Pupils wear out or redesign the ends of a teaching arm's claw, so each finger takes a separate tip, changed with no more than a pin. Datum: the finger stem's mouth, at its back; in mm.

- Stem: 30 wide. Its gripping side bevels from 11.5 to 6 below the back over the last 5.
- Socket: 25.2 wide and 7.9 high at the mouth, starting 1.8 below the back; it narrows by 0.6° a side and is 17.3 deep.
- Two 2.2 holes through the stem's back, 6 behind the mouth, 8.9 either side of the middle.
- A key 1.8 wide and 2.5 high stands on the socket's gripping side, from 5.5 behind the mouth inward.
- With the stems parallel, their gripping sides are 35.5 apart. One finger swings 23° further in, about an axis 59 behind its mouth and 24 below its back; the tips must close on a 7 mm pencil.
- Grip: up to 17 N at the end.
- 1,000 a year.

A plain tongue would rattle, so mine tapers with the socket, and two small crush ribs press it onto the socket's floor. Two sprung arms, 2.4 mm wide and 1 mm thick, carry ramped pips that snap into the stem's holes. Each pip is pushed down 0.6 mm at 9 mm from the arm's root, a strain of 1.5 × 1 × 0.6 / 81 = 1.1 %, which ABS stands. A pin through the holes releases it.

The blade is 24 mm long and bends inward by 22°, which brings its end 9 mm nearer the other finger. With the stems parallel the two ends are still 28 mm apart, and the finger's swing closes that. It is 6 mm deep, but three flutes leave a 2.6 mm skin and ribs, so it moulds without thick spots. The ribs also do the gripping. The tongue is weakest at the stem's mouth: 17 N × 24.8 mm on about 25 mm³ gives 17 MPa. The middle flute lets the key pass only when the tip is the right way up.

The part in CadQuery (millimetres):

```python
"""Finger tip. The seam with the stem lies on x = 0."""

import math
import cadquery as cq

DRAFT = 0.6
SLOPE = math.tan(math.radians(DRAFT))
SEAT = 2  # the tongue's skin, and the wall at the blade's end
FINGER_HALF, FINGER_T, FINGER_L, FINGER_WALL, FINGER_EDGE = 15, 11.5, 31.5, 1.8, 1.9
FINGER_BEVEL, TIP_T, TIP_KNEE, TIP_L, TIP_ANGLE, TIP_R, TIP_SKIN = 5, 6, 2.5, 24, 22, 10, 2.6
FLUTE_Y, PIP_BACK = 8.9, 6
TONGUE_L, TONGUE_PLAY, CRUSH, PIP_D, PIP_H, ARM_W, ARM_T, ARM_SLIT = 17, 0.1, 0.03, 2.1, 0.6, 2.4, 1, 1.2
SOCKET_HALF = FINGER_HALF - FINGER_WALL - 0.6


def mirrored(points):
    """A closed outline from its half above the X axis."""
    return cq.Wire.makePolygon([*points, *[(x, -y) for x, y in reversed(points)]], close=True)


def finger_roof(x):
    """The stem's back thickens toward the root by the core's draft."""
    return FINGER_WALL + (FINGER_L - x) * SLOPE


PIPS = [(FINGER_L - PIP_BACK, y) for y in (FLUTE_Y, -FLUTE_Y)]


def tongue_top(x):
    """The tongue tapers with its socket. It lies on the socket's floor and sides, and two crush ribs press it there."""
    return -finger_roof(FINGER_L + x) - TONGUE_PLAY


def tip_point(along, under):
    """A point of the bent blade's side view, from the knee."""
    turn = math.radians(TIP_ANGLE)
    return TIP_KNEE + along * math.cos(turn) - under * math.sin(turn), -along * math.sin(turn) - under * math.cos(turn)


def tip_line(under):
    """The line at that depth under the back: through the knee, to beyond the blade's end."""
    return [(TIP_KNEE - under * math.tan(math.radians(TIP_ANGLE / 2)), -under), tip_point(2 * TIP_L, under)]


def side_view(points, half):
    """A prism across the finger from its side view."""
    return cq.Workplane("XZ").polyline(points).close().extrude(half, both=True)


end = tip_point(TIP_L, 0)[0]
top = cq.Plane(origin=(0, 0, tongue_top(0)), xDir=(1, 0, SLOPE), normal=(-SLOPE, 0, 1))
sole = [(x, finger_roof(FINGER_L + x) - FINGER_T) for x in (0, -2 * TONGUE_L)]


def plan(depth):
    """The blade's outline at that depth, drawn in by one degree of draft."""
    inset = depth * math.tan(math.radians(1))
    outline = mirrored([(end - inset, FINGER_HALF - inset), (inset - TONGUE_L, FINGER_HALF - inset)])
    rounded = outline.fillet2D(TIP_R - inset, [v for v in outline.Vertices() if v.Center().x > 0])
    return rounded.moved(cq.Location((0, 0, -depth)))


tip = cq.Workplane(obj=cq.Solid.makeLoft([plan(0), plan(TIP_L)], True)).intersect(
    side_view([(0, 0), (0, -TIP_T), *tip_line(TIP_T), *reversed(tip_line(0))], 2 * FINGER_HALF)
)
tip = (
    tip.faces()
    .filter(lambda f: f.normalAt().z > 0.9)
    .edges()
    .filter(lambda e: abs(e.Center().y) > 1 or e.Center().x > TIP_L / 2)
    .fillet(FINGER_EDGE - 0.4)
)

tongue = (
    cq.Sketch()
    .face(mirrored([(x, SOCKET_HALF + CRUSH + x * SLOPE) for x in (2, -TONGUE_L)]))
    .vertices("<X")
    .fillet(1)
)
tip = tip.union(cq.Workplane(top).placeSketch(tongue).extrude(FINGER_WALL - FINGER_T, taper=1.2))

# crush ribs
ribs = (
    cq.Workplane(top)
    .pushPoints([(-TONGUE_L / 2, y) for y in (4, -4)])
    .slot2D(TONGUE_L - 2, 1)
    .extrude(TONGUE_PLAY + CRUSH, taper=45)
)
tip = tip.union(ribs)

bevel = [(0, -TIP_T), (-FINGER_BEVEL, -FINGER_T), (-FINGER_BEVEL, -TIP_L), tip_line(TIP_T)[1], tip_line(TIP_T)[0]]
tip = tip.cut(side_view(bevel, 2 * FINGER_HALF))
tip = tip.cut(side_view([*sole, (-2 * TONGUE_L, -TIP_L), (0, -TIP_L)], 2 * FINGER_HALF))

# three flutes between the gripping ribs
inside = cq.Sketch().rect(2 * (end - SEAT), 2 * (FINGER_HALF - SEAT)).vertices().fillet(TIP_R - SEAT)
under_skin = [
    *[(x, tongue_top(x) - SEAT) for x in (-2 * TONGUE_L, -1)],
    *tip_line(TIP_SKIN),
    (2 * TIP_L, -TIP_L),
    (-2 * TONGUE_L, -TIP_L),
]
flutes = (
    cq.Workplane("XY", origin=(0, 0, -TIP_L))
    .rect(2 * end, 9)
    .pushPoints([(0, FLUTE_Y), (0, -FLUTE_Y)])
    .rect(2 * end, 5.2)
    .extrude(TIP_L, taper=DRAFT)
    .intersect(cq.Workplane("XY", origin=(0, 0, -TIP_L)).placeSketch(inside).extrude(TIP_L, taper=DRAFT))
    .intersect(side_view(under_skin, FINGER_HALF))
)
tip = tip.cut(flutes)

# two spring arms, each in its window
root, free = SEAT - TONGUE_L, 1.5 - PIP_BACK
window_l, window_w, window_t = free - root + ARM_SLIT, ARM_W + 2 * ARM_SLIT, SEAT + 0.1
flare = 2 * window_t * math.tan(math.radians(1.5))  # the windows widen downward
windows = (
    cq.Workplane(top)
    .workplane(offset=-window_t)
    .pushPoints([(root + window_l / 2, y) for y in (FLUTE_Y, -FLUTE_Y)])
    .rect(window_l + flare, window_w + flare)
    .extrude(window_t, taper=1.5)
)
arms = (
    cq.Workplane(top)
    .pushPoints([((root - 1 + free) / 2, y) for y in (FLUTE_Y, -FLUTE_Y)])
    .rect(free - root + 1, ARM_W)
    .extrude(-ARM_T)
)
tip = tip.cut(windows).union(arms)

# ramped pips that snap into the stem and keep the taper home; a pin through its holes frees them
lead, foot = -PIP_BACK - PIP_D / 2, tongue_top(-PIP_BACK)
pips = (
    cq.Workplane("XY", origin=(0, 0, foot))
    .pushPoints([(x - FINGER_L, y) for x, y in PIPS])
    .circle(PIP_D / 2)
    .extrude(PIP_H + TONGUE_PLAY, both=True)
    .cut(side_view([(lead, foot + 0.05), (lead + PIP_D, foot + 1), (lead, foot + 1)], FINGER_HALF))
)

result = tip.union(pips)
```
